A fuse cutout's two terminals share this fixed jaw; a loose clamp presses the conductor onto it.

- One terminal is a plate 30 mm wide and 4 mm thick. The other is 36 mm wide and 5 mm thick, with a 9 × 4.4 mm slot centred 17.3 mm from the bolt. It must not turn on either.
- A 3/8 inch carriage bolt with a 9.8 mm square neck passes through.
- One or two stranded conductors, 4 to 14 mm.
- The clamp has a groove of 4 mm radius, 1.2 mm deep, 10 mm to one side of the bolt, and one of 7 mm radius, 4 mm deep, 12 mm to the other. Past the small groove an 11 mm tongue reaches to 20 mm. It tilts, but must not turn.
- 100 A, outdoors, 30 years under steady bolt load.
- 200,000 a year, two per cutout.

No single groove grips both 4 and 14 mm, so the body has two, matching the clamp: one for 4 to 8 mm and one for 6.5 to 14 mm. They are only 1.2 and 1.5 mm deep. With the clamp's grooves that makes 2.4 and 5.5 mm, less than the thinnest conductor in each, so the clamp always presses on the wire first.

Two prongs stand 12.6 mm apart beside the clamp's 11 mm tongue and stop it turning. An 8 mm conductor alone tips the tongue up by about 9 mm, and the prongs are 12 mm high, so they still hold it.

On the back, a key 8 mm wide and 3 mm high enters the slot of one terminal. On the other it hooks past the plate's edge with 0.6 mm of room. 

It is sand cast in phosphor bronze and tinned. With the parting at the back face and draft on the sides, even the square hole is cast and nothing is machined.

CAD program (FreeCAD, mm):

```python
"""Connector body."""

import math

import FreeCAD as App
import Part
from FreeCAD import Vector

DRAFT = 2
BOLT_HOLE = 10.5
JAW_L, JAW_W, JAW_T = 40, 28, 4.5
PRONG_X, PRONG_SPAN, PRONG_H = 18.2, 20, 12
GROOVES = [(10, 4, 1.2, 1.2), (-12, 7, 1.5, 4)]  # x, radius, depth in the body and in the clamp
KEY_X, KEY_L, KEY_W, KEY_H = 17.3, 3.4, 8, 3


def rounded_rectangle(center, length, width, radius):
    dx, dy = length / 2 - radius, width / 2 - radius
    corners = [(dx, dy), (-dx, dy), (-dx, -dy), (dx, -dy)]
    arcs = [
        Part.makeCircle(radius, center + Vector(x, y, 0), Vector(0, 0, 1), 90 * i, 90 * (i + 1))
        for i, (x, y) in enumerate(corners)
    ]
    edges = []
    for arc, following in zip(arcs, arcs[1:] + arcs[:1]):
        start = arc.valueAt(arc.LastParameter)
        end = following.valueAt(following.FirstParameter)
        edges += [arc, Part.makeLine(start, end)]
    return Part.Wire(edges)


def tapered_block(center, length, width, radius, height, taper):
    """A rounded block that narrows away from its base; a negative height goes down."""
    inset = abs(height) * math.tan(math.radians(taper))
    base = rounded_rectangle(center, length, width, radius)
    end = rounded_rectangle(
        center + Vector(0, 0, height), length - 2 * inset, width - 2 * inset, radius - inset
    )
    return Part.makeLoft([base, end], True, True)


def groove(x, z, radius):
    return Part.makeCylinder(radius, 2 * JAW_W, Vector(x, -JAW_W, z), Vector(0, 1, 0))


jaw = tapered_block(Vector(1, 0, 0), JAW_L, JAW_W, 2, JAW_T, DRAFT)
# The bolt hole widens upwards
bolt_hole = tapered_block(Vector(0, 0, 0), BOLT_HOLE, BOLT_HOLE, 0.8, JAW_T, -DRAFT)
part = jaw.cut(bolt_hole)

# Prongs keep the clamp from turning; the key does so for the body
prongs = [
    tapered_block(Vector(PRONG_X, y, JAW_T), 5, 7.4, 1.8, PRONG_H, 3)
    for y in (-PRONG_SPAN / 2, PRONG_SPAN / 2)
]
key = tapered_block(Vector(KEY_X, 0, 0), KEY_L, KEY_W, 1, -KEY_H, 3)
part = part.multiFuse(prongs + [key]).removeSplitter()

for x, r, depth, _ in GROOVES:
    part = part.cut(groove(x, JAW_T + r - depth, r))

result = part
Part.show(result)
```
